An oil line on a model excavator's boom has to get from a splitter on the boom's back to the right side, where a hose takes over. Measure along the back from the splitter's outlet face, up from the back, and sideways from the boom's middle.

The outlet is a 3.1 mm socket, 15.5 mm up and 2.4 mm to the right. Another 3 mm pipe leaves 6.5 mm below it and turns right at 14 mm along. Three more pipes lie on the right half of the back, with their centres 4 mm up. The boom's side is 57.6 mm out at most. A clamp there has a 3.1 mm bore at 21 mm along, 61 mm out, centred 50 mm below the back. The hose end needs a straight stub below the clamp.

Pressure reaches 5 MPa, and flow is about 0.5 l/min. The pipe is in full view. Sixty a year.

The route needs only two right-angle bends: along the back, across it, then down the side. I bend it from 3 mm copper tube with a 2 mm bore. Copper takes a tight bend and solders to the splitter and the hose end, and nickel plating suits a pipe in full view.

At 5 MPa the 0.5 mm wall sees about 5 x 1.25 / 0.5 = 12.5 MPa. At 0.5 l/min the oil runs at 2.7 m/s.

The pipe starts 5 mm inside the splitter, for a solder joint with some length. It turns at 21 mm along, in line with the clamp's bore, and so stays 7 mm beyond the lower pipe. Crossing at 15.5 mm up, it clears the pipes on the back by 8.5 mm. Down the side it runs 1.9 mm off the boom and ends 68 mm below the back, which leaves 15 mm of stub under a 6 mm clamp. Both bends have a radius of 6 mm, so one former does them.

The model, in OpenSCAD:

```openscad
// Right upper hoist pipe. The origin is the boom's foot pivot, in the boom's middle; -x runs toward the boom's head, y to the right and z up. The splitter's outlet face lies 69 mm up the back from BOOM_KNEE.

$fn = 96;
eps = 0.01;

BOOM_HALF = 57;
BOOM_KNEE = [-96, 81];
BOOM_APEX = [-345, 128];
BACK_START = 35;  // from the knee up the boom's back to where the runs are measured from
PIPE_D = 3;
PIPE_BORE = 2;
PIPE_BEND = 6;
PIPE_PITCH = 7;
PIPE_SIDE = BOOM_HALF + 4;
SPLITTER_RUN = 14;
SPLITTER_LENGTH = 20;
SPLITTER_HIGHS = [9, 15.5];
SPLITTER_OUT = 2.4;
HOIST_CROSSING = 48;

BACK_ANGLE = atan2(BOOM_APEX[1] - BOOM_KNEE[1], BOOM_APEX[0] - BOOM_KNEE[0]);

// Places children on the straight of the boom's back: -x up the back, z away from it.
module back() {
    translate([BOOM_KNEE[0], 0, BOOM_KNEE[1]])
        rotate([0, 180 - BACK_ANGLE, 0])
            translate([-BACK_START, 0, 0])
                children();
}

// A quarter bend about the origin, from +x to +y.
module bend(d) {
    rotate_extrude(angle = 90)
        translate([PIPE_BEND, 0])
            circle(d = d);
}

// The pipe's path as a solid rod, with both ends lengthened by extra.
module hoist_pipe_path(k, d, extra = 0) {
    start = SPLITTER_RUN + SPLITTER_LENGTH - 5;
    run = HOIST_CROSSING + PIPE_PITCH * k;
    high = SPLITTER_HIGHS[k];
    low = -68;

    // up the back from the splitter
    translate([-run + PIPE_BEND - eps, SPLITTER_OUT, high])
        rotate([0, 90, 0])
            cylinder(d = d, h = run - start - PIPE_BEND + eps + extra);
    translate([-run + PIPE_BEND, SPLITTER_OUT + PIPE_BEND, high])
        rotate([0, 0, 180])
            bend(d);

    // out across the back
    translate([-run, SPLITTER_OUT + PIPE_BEND - eps, high])
        rotate([-90, 0, 0])
            cylinder(d = d, h = PIPE_SIDE - SPLITTER_OUT - 2 * PIPE_BEND + 2 * eps);
    translate([-run, PIPE_SIDE - PIPE_BEND, high - PIPE_BEND])
        rotate([90, 0, 90])
            bend(d);

    // down the boom's side
    translate([-run, PIPE_SIDE, low - extra])
        cylinder(d = d, h = high - PIPE_BEND - low + eps + extra);
}

module hoist_pipe(k) {
    back()
        difference() {
            hoist_pipe_path(k, PIPE_D);
            hoist_pipe_path(k, PIPE_BORE, 1);
        }
}

hoist_pipe(1);
```
